The innermost of three concentric shafts in a robot's wrist drives the last joint through a mitre gear. It turns at up to 3,000 rpm with 18 N m at peak. Positions are from the elbow axis:

- 380 to 400: splined socket of the drive tube, module 0.8, 16 teeth; it must unplug by hand.
- 454 to 469: plain bush, bore 15.
- 702 to 705: seal lip for 15.
- 706 to 718: drawn-cup needle bush, 15 bore, no inner ring.
- 740 to 764: mitre gear, bore 15, on a key 5 wide and 16 long.
- 815 to 824: ball bearing, bore 15, whose inner ring must be held endways.

The bushes and seal sit in the next shaft out, whose bore is 17. That shaft is slid over this one from the splined end, and the two turn at different speeds. We need 1,000 a year.

Needles run straight on this shaft, so it needs a hard, ground surface. It is C45, turned, with the stretch from the splined end to 724 mm hardened. That covers spline, bush, seal and needles.

Diameters step up from the splined end, so that the outer shaft can slide on. Behind the neck, at 410 mm, a square shoulder 2.2 mm high would catch the bushes and cut the seal's lip. So the long middle starts there with a lead-in cone at 20° to the axis, from 13 mm diameter at 410 to 14.94 at 412.7, with its edges rounded to 0.5 mm. The 0.03 mm step at 696 has its edge polished smooth. While the outer shaft is slid on, thin tape covers the spline, whose teeth could nick the lip too. The spline's tips are 14.24 mm and the long middle is ground to 14.94, which also gives the plain bush its play. The needle and seal track is 15.00. From 724 mm on it is 15.012, for a tight fit in gear and bearing.

The weakest section is the neck where the hob runs out behind the spline, 10.56 mm. At 18 N m it sees 16 × 18,000 / (π × 10.56³) = 78 MPa in shear.

The gear sits between needle bush and ball bearing, so it doesn't overhang. An M6 thread in the front end takes a screw and washer that hold the bearing's ring.

The model, in FreeCAD:

```python
"""Inner shaft."""

import math
import FreeCAD as App
import Part
from FreeCAD import Vector


def polar(r, angle):
    return Vector(r * math.cos(math.radians(angle)), r * math.sin(math.radians(angle)), 0)


FOREARM = 1000
CHAMFER = 0.5
BEARING_FIT = 0.012
SLIP = 0.06
PITCH = 1  # of the M6 thread
KEY_W, KEY_LENGTH, KEY_SUNK = 5, 16, 3  # sunk: into the shaft; DIN 6885-1

CROTCH = -170
APEX = {"A5": -280, "A6": -216}  # where the mitre pairs meet
MITRE_KEY = 32
INNER_D = 15
INNER_SEAL = (INNER_D, 21, 3)
MODULE, TEETH, SPLINE_LENGTH, START = 0.8, 16, 20, 380  # start: where the wrist's shaft ends
SPLINE_PLAY, SPLINE_LEAD, SPLINE_NECK = 0.04, 1, 10  # the hob runs out into the neck

END_TAP = 13
STEADY_L = 12
MIDDLE_END = FOREARM + APEX["A5"] - 2
STEADY_FLOOR = MIDDLE_END - STEADY_L - INNER_SEAL[2] - 1
RACEWAY = STEADY_FLOOR - 6, MIDDLE_END + 6  # the seal runs on it too; the edge of its first step is polished smooth for the lip
CONE_D, CONE_SLANT, CONE_EDGE = 13, 20, 0.5  # leads the bushes and the seal's lip onto the long middle: its small end, its angle to the axis, and the rounding of its edges
END = FOREARM + CROTCH - 6


def flank(module, teeth, over, play):
    """Radius and half angle of a 20 degree involute tooth, from root to tip."""
    pitch, pressure = module * teeth / 2, math.radians(20)
    base, root = pitch * math.cos(pressure), pitch - 1.25 * module
    half = (math.pi * module / 2 - play) / (2 * pitch) + math.tan(pressure) - pressure
    radii = [root] + [base + (pitch + module + over - base) * k / 4 for k in range(5)]
    rolls = [math.acos(min(1, base / r)) for r in radii]
    return [(r, math.degrees(half - math.tan(a) + a)) for r, a in zip(radii, rolls)]


def gear(module, teeth, over, play):
    """The face of a spur gear with a tooth on the x axis."""
    side, edges = flank(module, teeth, over, play), []
    for k in range(teeth):
        middle = 360 * k / teeth
        up, down = ([polar(r, middle + way * a) for r, a in side] for way in (-1, 1))
        following = polar(side[0][0], middle + 360 / teeth - side[0][1])
        edges += [
            Part.makeLine(up[0], up[1]),
            Part.Arc(up[1], up[3], up[5]).toShape(),
            Part.makeLine(up[5], down[5]),
            Part.Arc(down[5], down[3], down[1]).toShape(),
            Part.makeLine(down[1], down[0]),
            Part.makeLine(down[0], following),
        ]
    return Part.Face(Part.Wire(edges))


def hob(module, teeth, start, end, play):
    """The gaps between the teeth of a gear or a spline."""
    blank = Part.makeCylinder(module * (teeth + 2) / 2 + 1, end - start, Vector(0, 0, start))
    teeth_face = gear(module, teeth, 0.1, play)
    teeth_face.translate(Vector(0, 0, start))
    return blank.cut(teeth_face.extrude(Vector(0, 0, end - start)))


def keyseat(d, z):
    """A round-ended pocket for a key, on the +x side."""
    r, floor = KEY_W / 2, d / 2 - KEY_SUNK
    low, high = z - KEY_LENGTH / 2 + r, z + KEY_LENGTH / 2 - r
    a, b = Vector(floor, -r, low), Vector(floor, r, low)
    c, e = Vector(floor, r, high), Vector(floor, -r, high)
    outline = Part.Wire([
        Part.Arc(a, Vector(floor, 0, low - r), b).toShape(),
        Part.makeLine(b, c),
        Part.Arc(c, Vector(floor, 0, high + r), e).toShape(),
        Part.makeLine(e, a),
    ])
    return Part.Face(outline).extrude(Vector(KEY_SUNK + 0.5, 0, 0))


body = INNER_D + BEARING_FIT  # the tight fit for gear and bearing
journal = INNER_D - SLIP
tip, neck = MODULE * (TEETH + 1.8), MODULE * (TEETH - 2.8)
spline_end = START + SPLINE_LENGTH
foot = spline_end + SPLINE_NECK  # where the long middle starts, with its lead-in cone
cone_end = foot + (journal - CONE_D) / 2 / math.tan(math.radians(CONE_SLANT))

# the turned outline, as (diameter, z)
outline = [
    (0, START),
    (tip - 2 * SPLINE_LEAD, START),
    (tip, START + SPLINE_LEAD),
    (tip, spline_end),
    (neck, spline_end),
    (neck, foot),
    (CONE_D, foot),
    (journal, cone_end),
    (journal, RACEWAY[0]),
    (INNER_D, RACEWAY[0]),
    (INNER_D, RACEWAY[1]),
    (body, RACEWAY[1]),
    (body, END - CHAMFER),
    (body - 2 * CHAMFER, END),
    (0, END),
    (0, START),
]
profile = Part.Face(Part.makePolygon([Vector(-d / 2, 0, z) for d, z in outline]))
work = profile.revolve(Vector(0, 0, 0), Vector(0, 0, 1), 360)

cone_edges = [
    edge for edge in work.Edges
    if isinstance(edge.Curve, Part.Circle)
    and foot - 1 < edge.CenterOfMass.z < foot + 4
    and edge.Curve.Radius > CONE_D / 2 - 0.1
]
work = work.makeFillet(CONE_EDGE, cone_edges)

# the seam of the turned faces lies in a gap of the spline
work = work.rotated(Vector(0, 0, 0), Vector(0, 0, 1), 180 / TEETH)
work = work.cut(hob(MODULE, TEETH, START - 1, spline_end + 1, SPLINE_PLAY))

work = work.cut(keyseat(INNER_D, FOREARM + APEX["A6"] - MITRE_KEY))

# M6 in the end, with the tapping drill running on below the thread
work = work.cut(Part.makeCylinder(6 / 2, END_TAP, Vector(0, 0, END - END_TAP)))
drilled = END_TAP + 2 * PITCH
work = work.cut(Part.makeCylinder((6 - PITCH) / 2, drilled, Vector(0, 0, END - drilled)))

result = work
Part.show(result)
```
